- Base and guard of a double foot control for a press. It must keep falling parts off both treads and let a shoe in from the front.
- Datum: the rear face at the underside; x from the middle.
- Two bought foot switches stand side by side, 62 wide, centred at x = ±45. Each has two M4 threads underneath, 25 and 75 forward of the datum.
- Treads reach 93 forward, and their tops are 38.5 above the datum.
- One cable enters from behind through an M16 gland, above the 35 high switch bodies.
- Six rubber feet, 20 in diameter, are glued underneath.
- A shoe needs at least 60 of height above the treads.
- Moved about on a workshop floor; oil, dirt and kicks.
- 360 a year.

Floor, back and roof can be one sheet bent into a C. The sides stay open, so a shoe can also come in at an angle. I use DC01, 3 thick, laser cut, bent twice and powder coated.

The roof reaches 95 forward, 2 past the treads, so nothing falling straight down lands on them. At 108 overall height it leaves 66 above the treads for the shoe. The floor is 100 deep and 200 wide, which extends 24 beyond the switch bodies on each side.

Four 4.5 holes take the switch screws from below. The cable hole is 16.5, in the back at 45 high and midway between the switches, where its nut has room. Three 5.5 holes lie along the rear of the floor. The front corners are rounded by 3.

The roof is a guard and not a step: 800 N on its edge gives 800 x 95/300 = 253 MPa, enough to bend it.

The part in CadQuery (millimetres):

```python
"""Pedal hood. Floor, back and a roof over the whole of both treadles.

The origin is the brief's datum, but the solid has y up, x to the rear and z sideways from the middle.
"""

import cadquery as cq

PEDAL_W = 200
PEDAL_D = 100
PEDAL_H = 108
PEDAL_T = 3
HOOD_D = 95
TREADLE_X = 45
TREADLE_YS = (-25, -75)
PEDAL_HOLES = (88, -16)
PEDAL_ENTRY_Z = 45
HOOD_OUTLINE = [
    (-PEDAL_D, 0),
    (0, 0),
    (0, PEDAL_H),
    (-HOOD_D, PEDAL_H),
    (-HOOD_D, PEDAL_H - PEDAL_T),
    (-PEDAL_T, PEDAL_H - PEDAL_T),
    (-PEDAL_T, PEDAL_T),
    (-PEDAL_D, PEDAL_T),
]
CLEAR = {4: 4.5, 5: 5.5, 6: 6.6, 8: 9, 10: 11, 12: 13.5}

TREADLE_SCREWS = [(x, y) for x in (-TREADLE_X, TREADLE_X) for y in TREADLE_YS]

# The bent plate, with its inner and outer bend radii
p = cq.Workplane("XY").polyline(HOOD_OUTLINE).close().extrude(PEDAL_W / 2, both=True)
p = p.edges("|Z").filter(lambda e: abs(e.Center().x + PEDAL_T) < 0.01).fillet(PEDAL_T)
p = p.edges("|Z and >X").fillet(2 * PEDAL_T)

# Free corners of the floor and the roof
p = p.edges("|Y").filter(lambda e: e.Center().x < -PEDAL_D / 2).fillet(PEDAL_T)

# Screw holes in the floor
for d, points in (
    (CLEAR[4], TREADLE_SCREWS),
    (CLEAR[5], [(k * PEDAL_HOLES[0], PEDAL_HOLES[1]) for k in (-1, 0, 1)]),
):
    p = p.cut(
        cq.Workplane("XZ")
        .pushPoints([(y, x) for x, y in points])
        .circle(d / 2)
        .extrude(-PEDAL_T)
    )

# Cable entry in the back
p = p.cut(
    cq.Workplane("YZ", origin=(0, PEDAL_ENTRY_Z, 0)).circle(16.5 / 2).extrude(-PEDAL_T)
)

result = p
```
